Three backplane LEDs have to be seen at the front of a drive carrier that has no power of its own. Datum: middle of the carrier's face; x right, y inward, z up.

The LEDs are at x -36.25, z 0 and ±3.5, y 135.8. The front has three 2.0 mm windows at x -34.1, at the same heights. A steel sheet at y 22 to 22.1 has 2.2 mm holes in line with them.

In between, the way runs in a rail channel from x -36.9 to -35.1, under a roof at z 5.1. From the sheet to y 26.7 it is wider, from x -36.9 to -32.3; behind that the channel is open toward the drive. Screw bosses fill the channel up to z -1.0 between y 38.8 and 121.8. Behind the drive, from y 133 to 134.8, a keeper has three eyes 1.4 mm high at the LEDs' heights.

Each window must show its own LED only. Assembly should handle one piece, 200,000 times a year. V-0.

Light has to go 135 mm and round the screw bosses, so it is guided in solid bars of clear polycarbonate, moulded in a polished tool. The bars are 1.2 mm square. Over the bosses they close up to a pitch of 2.2, which puts the three between z -0.9 and 4.7, inside the channel. At both ends they spread to 3.5 again.

Seen from above or from the side, the jogs are at most about 25° and have 5 mm radii, to keep the light within total reflection. In front each bar becomes a 1.8 mm round rod that passes the sheet and ends 0.1 behind the face.

Thin ties of 0.5 × 0.6 mm make the three bars one piece. They are kept small because each is a path for light into the neighbouring bar. The outermost ties also locate the piece between sheet and keeper. How much light arrives is to be tested.

CAD program (FreeCAD, mm):

```python
"""Light pipe."""

import math

import FreeCAD as App
import Part
from FreeCAD import Vector

PLAY = 0.1
HEIGHT = 15
BACK_Y = 22
LAMP_X = -34.1
LAMP_PITCH = 3.5
LAMPS = [(LAMP_X, k * LAMP_PITCH) for k in (-1, 0, 1)]
SHEET = 0.1
RAIL_OUT = 37.9
RAIL_END = 134.8
ARM_Y = BACK_Y + SHEET
KEEPER_Y = 133
PIPE, PIPE_X, PIPE_Z, PIPE_PITCH, PIPE_R, ROD_D = 1.2, -36.25, 1.9, 2.2, 5, 1.8
FRONT_JOG, SIDE_JOG, REAR_JOG, TIES = (25, 33.5), (23.4, 28.1), (122.5, 130.3), (66, 110)
TIE_T, TIE_L = 0.5, 0.6


def pipe_path():
    """The pipes' middle line from above."""
    return [(LAMP_X, 0), (LAMP_X, SIDE_JOG[0]), (PIPE_X, SIDE_JOG[1]), (PIPE_X, RAIL_END)]


def trace(axis, points):
    """The outline of a pipe whose middle line runs through the points, with round bends."""
    edges = []
    here = points[0] - axis.cross((points[1] - points[0]).normalize()) * (PIPE / 2)
    # Up the left side, then back along the other one
    for route in (points, points[::-1]):
        ways = [(b - a).normalize() for a, b in zip(route, route[1:])]
        normals = [axis.cross(w) for w in ways]
        first = route[0] + normals[0] * (PIPE / 2)
        last = route[-1] + normals[-1] * (PIPE / 2)
        edges.append(Part.LineSegment(here, first).toShape())
        here = first
        for corner, m, n in zip(route[1:], normals, normals[1:]):
            middle = (m + n).normalize()
            radius = math.copysign(PIPE_R, m.cross(n).dot(axis))
            centre = corner + middle * (radius / middle.dot(m))
            a, b, c = [centre - v * (radius - PIPE / 2) for v in (m, middle, n)]
            edges.append(Part.LineSegment(here, a).toShape())
            edges.append(Part.Arc(a, b, c).toShape())
            here = c
        edges.append(Part.LineSegment(here, last).toShape())
        here = last
    return Part.Face(Part.Wire(edges))


start = ARM_Y + PLAY
plan = trace(Vector(0, 0, 1), [Vector(x, y, -HEIGHT) for x, y in pipe_path()])
plan = plan.extrude(Vector(0, 0, 2 * HEIGHT))
parts = []
for k in (-1, 0, 1):
    lamp, run = k * LAMP_PITCH, PIPE_Z + k * PIPE_PITCH
    side = [(start, lamp), (FRONT_JOG[0], lamp), (FRONT_JOG[1], run), (REAR_JOG[0], run), (REAR_JOG[1], lamp), (RAIL_END, lamp)]
    profile = trace(Vector(1, 0, 0), [Vector(0, y, z) for y, z in side])
    parts.append(profile.extrude(Vector(-RAIL_OUT, 0, 0)).common(plan))

# Thin ties join the three; the outer ones locate them between sheet and keeper
for x, y in [(LAMP_X, start), (PIPE_X, KEEPER_Y - 4 * PLAY - TIE_L)]:
    parts.append(Part.makeBox(TIE_T, TIE_L, 2 * LAMP_PITCH, Vector(x - TIE_T / 2, y, -LAMP_PITCH)))
for y in TIES:
    corner = Vector(PIPE_X - TIE_T / 2, y - TIE_L / 2, PIPE_Z - PIPE_PITCH)
    parts.append(Part.makeBox(TIE_T, TIE_L, 2 * PIPE_PITCH, corner))
for x, z in LAMPS:
    parts.append(Part.makeCylinder(ROD_D / 2, start - PLAY, Vector(x, PLAY, z), Vector(0, 1, 0)))

pipe = parts[0].multiFuse(parts[1:]).removeSplitter()
rod_ends = [e for e in pipe.Edges if e.BoundBox.YMax < 2 * PLAY]
pipe = pipe.makeChamfer(2 * PLAY, rod_ends)

result = pipe
Part.show(result)
```
